This is the moving half of a small hinge for a drone's hatch lid. The lid swings through 190° and then rests on the body, so the hinge sees knocks while batteries are changed. When shut, a gasket pushes up on the hinge with 32 N.

Datum: the pin's axis and mid-length. The pin is 3 mm in diameter and 28 mm long. The fixed half has two knuckles on it, from 8 to 14 mm on each side of the middle. The lid's flat mounting face is parallel to the pin, 2.55 mm above it. It takes two M2 screws at ±4.5 mm along the pin and 16.5 mm from it. A foam seal on the fixed half presses against this leaf, across 28 mm, from 5 mm outward, so the face there must be flat and unbroken up to the screws.

Outdoor use. We need 200 a year.

The fixed half leaves 16 mm in the middle of the pin, so this leaf has one knuckle 15.4 mm long with 0.3 mm of play at each end. It is curled from the same 1 mm strip, through 270°, round a 3.1 mm bore. The bore's radius plus the sheet is 2.55 mm, which puts the pin at the height asked for.

The gasket's 32 N at the curl's mean radius of 2.05 mm gives 66 N mm, or about 26 MPa across the knuckle. The flat carries more: only the screws hold it up to the lid, 16.5 mm from the pin, so it bends there with 32 × 16.5 = 528 N mm, or about 134 MPa across the 23.6 mm that the two holes leave. Hardened steel bears that easily. Knocks on the open lid are worse, so the leaf is hardened after curling to keep the roll from opening. Brass plating keeps rust off only while it is whole; at a scratch, or where the pin wears it through, the steel rusts faster than bare steel would, so the knuckle is kept oiled.

The plate is the full 28 mm wide from 3 mm off the pin, to give the seal its flat face, and ends 3.3 mm beyond the centres of the two 2.2 mm screw holes. At 200 a year it is cut and curled without a progressive tool.

The model, in FreeCAD:

```python
"""Lid leaf, drawn upside down: the face that lies on the lid is at z = 0, and the pin's axis runs along x at z = 2.55, with its mid-length at x = 0."""

import FreeCAD as App
import Part
from FreeCAD import Vector

M2_CLEAR = 2.2
HINGE_W = 28
HINGE_T = 1
HINGE_PIN = 3
HINGE_CURL = 270
KNUCKLE, KNUCKLE_GAP, KNUCKLE_BACK, HINGE_PLAY = 6, 0.3, 3, 0.05
BODY_LEAF_HOLE, LID_LEAF_HOLE, LEAF_HEEL = (9, 13.5), (4.5, 16.5), 3.3  # along the pin and from it


def outline(points):
    """A closed polygon as a face: the half section of a turned piece, or a plate's edge."""
    corners = [Vector(x, 0, z) for x, z in points]
    return Part.Face(Part.makePolygon(corners + corners[:1]))


def knuckle_spans(on_lid):
    """From and to, along the pin, of a leaf's knuckles."""
    half, inner = HINGE_W / 2, HINGE_W / 2 - KNUCKLE
    return [(KNUCKLE_GAP - inner, inner - KNUCKLE_GAP)] if on_lid else [(-half, -inner), (inner, half)]


on_lid = True

bore, hole = HINGE_PIN / 2 + HINGE_PLAY, LID_LEAF_HOLE if on_lid else BODY_LEAF_HOLE
part = Part.makeBox(HINGE_W, hole[1] + LEAF_HEEL - KNUCKLE_BACK, HINGE_T, Vector(-HINGE_W / 2, KNUCKLE_BACK, 0))
for start, end in knuckle_spans(on_lid):
    back = Part.makeBox(end - start, KNUCKLE_BACK, HINGE_T, Vector(start, 0, 0))
    section = outline([(start, 0), (end, 0), (end, HINGE_T), (start, HINGE_T)])
    curl = section.revolve(Vector(0, 0, HINGE_T + bore), Vector(-1, 0, 0), HINGE_CURL)
    part = part.fuse([back, curl]).removeSplitter()
for x in (-hole[0], hole[0]):
    part = part.cut(Part.makeCylinder(M2_CLEAR / 2, HINGE_T + 2, Vector(x, hole[1], -1)))

result = part
Part.show(result)
```
